- Closes the front end of one side of a welded machine bed, and ties its upper and lower beam together there.
- Datum: underside of the lower beam. Both beams are steel hollow section, 200 mm wide, with 20 mm outer corners and 12 mm walls. The lower one reaches from 0 to 100 mm, the upper from 370 to 520 mm. Their ends are flush.
- A 6 mm upright stay for the covers is welded to the plate's front, 50 mm from one edge, from 25 mm up to the top.
- The far ends of the beams get plates as well; count on no vent there. The whole frame is later heated to 600 °C to relieve it.
- Nothing may stand out past the beams' sides, top or underside.
- Covers and stay weigh little; no machine load passes here.
- 240 a year.

The plate has to close two tubes, bridge the 270 mm between them and give a stay something to be welded to. One flat piece of S235 does all three. It is laser-cut to 200 x 520 mm with 20 mm corners, so its edge follows the beams' outline and nothing stands proud.

I make it 8 mm thick. That is close enough to the 12 mm tube walls to weld without burning through, and it stays flat across the gap.

Heating is the trap. Air shut in at 20 °C and taken to 600 °C reaches 873 / 293 = 3 times its pressure, about 2 bar over the room's. So each beam gets a 14 mm vent at the middle of its bore, 50 and 445 mm above the datum. The laser cuts both with the outline. The plate is painted with the frame.

The model, in FreeCAD:

```python
"""Front end plate. The datum, the underside of the lower beam, is at z = 100; x counts from the middle of the bed."""

import FreeCAD as App
import Part
from FreeCAD import Vector

FRAME_X, FRAME_Y, FRAME_Z = (800, 1000), (250, 4380), 100
FRAME_TOP = 620
TUBE_R = 20
PLATE_T = 8
FORWARD = Vector(0, -1, 0)


def rods(points, way, d, length):
    return [Part.makeCylinder(d / 2, length, p, way) for p in points]


def end_plate(y):
    plate = Part.makeBox(FRAME_X[1] - FRAME_X[0], PLATE_T, FRAME_TOP - FRAME_Z,
                         Vector(FRAME_X[0], y - PLATE_T, FRAME_Z))
    corners = [e for e in plate.Edges if e.BoundBox.YLength > PLATE_T / 2]
    return plate.makeFillet(TUBE_R, corners)


plate = end_plate(FRAME_Y[0])
vents = rods([Vector(sum(FRAME_X) / 2, FRAME_Y[0], z) for z in (150, 545)], FORWARD, 14, PLATE_T)  # vents of the beams
plate = plate.cut(vents)

result = plate
Part.show(result)
```
